A gearmotor in a robot gripper drives a lead screw through a pair of spur gears, and this is the motor's gear. Heights are from the top of the plate under it: the motor's 6 mm shaft ends at 11 mm and has a flat 0.5 mm deep along its upper part; the screw's gear has 46 teeth of module 0.8 from 1 to 6.5 mm, on an axis 25.6 mm away; the palm lies at 16 mm. The shaft gives up to 0.42 N m in both directions and 2,200 rpm, greased and enclosed, for a million grips, and 400 gears are needed a year.

The axes are 25.6 mm apart, which at module 0.8 makes 64 teeth in all and leaves 18 for this gear. That is just above the 17 at which standard teeth start to be undercut.

At 0.42 N m the teeth carry 0.42/0.0072 = 58 N. On a face of 5.5 mm that bends them with about 43 MPa, so strength is ample. I choose 42CrMo4 for wear, as this gear turns 2.6 times for each turn of its mate.

The blank is turned and the teeth are hobbed. A hub of 12 mm stands above them. It is smaller than the tooth roots, at 12.4 mm, so the hob can run out over it.

The hub is 5 mm high and ends at 11.5 mm, below the palm. It carries an M3 set screw that bears on the shaft's flat. The screw sits above the mating gear, where a key can reach it.

The model, in FreeCAD:

```python
"""Grip pinion. The top of the plate under it lies at z = 72."""

import FreeCAD as App
import Part
from FreeCAD import Vector
from math import acos, cos, degrees, pi, radians, sin, sqrt

BACKLASH = 0.04
GRIP_MODULE = 0.8
GRIP_TEETH = 18
GRIP_GEAR_Z = 73
GRIP_GEAR_T = 5.5
GRIP_HUB_D = 12
GRIP_HUB_H = 5
GRIP_HUB_TOP = GRIP_GEAR_Z + GRIP_GEAR_T + GRIP_HUB_H
GRIP_SET_Z = GRIP_HUB_TOP - GRIP_HUB_H / 2
SCREW_BEARING = (6, 19, 6)


def polar(r, angle):
    return Vector(r * cos(radians(angle)), r * sin(radians(angle)), 0)


def gear(module, teeth):
    """Involute teeth of 20 degrees, one of them on +x."""
    pitch = module * teeth / 2
    base, root, top = pitch * cos(radians(20)), pitch - 1.25 * module, pitch + module
    involute = lambda r: sqrt(max((r / base) ** 2 - 1, 0)) - acos(min(base / r, 1))
    half = lambda r: degrees((pi * module / 2 - BACKLASH) / (2 * pitch) + involute(pitch) - involute(r))
    flank, step = (max(base, root), pitch, top), 360 / teeth
    outline = []
    for k in range(teeth):
        on = lambda r, side, more=0: polar(r, (k + more) * step + side * half(r))
        if root < base:
            outline.append(Part.LineSegment(on(root, -1), on(base, -1)))
        outline.append(Part.Arc(*(on(r, -1) for r in flank)))
        outline.append(Part.Arc(on(top, -1), on(top, 0), on(top, 1)))
        outline.append(Part.Arc(*(on(r, 1) for r in reversed(flank))))
        if root < base:
            outline.append(Part.LineSegment(on(base, 1), on(root, 1)))
        outline.append(Part.Arc(on(root, 1), polar(root, (k + 0.5) * step), on(root, -1, 1)))
    return Part.Face(Part.Wire([curve.toShape() for curve in outline]))


def set_screw_hole(z, reach, side=1):
    return Part.makeCylinder(1.5, reach, Vector(0, 0, z), Vector(side, 0, 0))


teeth = GRIP_TEETH

wheel = gear(GRIP_MODULE, teeth).translated(Vector(0, 0, GRIP_GEAR_Z)).extrude(Vector(0, 0, GRIP_GEAR_T))
hub = Part.makeCylinder(GRIP_HUB_D / 2, GRIP_HUB_H, Vector(0, 0, GRIP_HUB_TOP - GRIP_HUB_H))
wheel = wheel.fuse(hub).removeSplitter()
wheel = wheel.cut(Part.makeCylinder(SCREW_BEARING[0] / 2, 2 * GRIP_HUB_TOP))
wheel = wheel.cut(set_screw_hole(GRIP_SET_Z, GRIP_HUB_D))

result = wheel
Part.show(result)
```
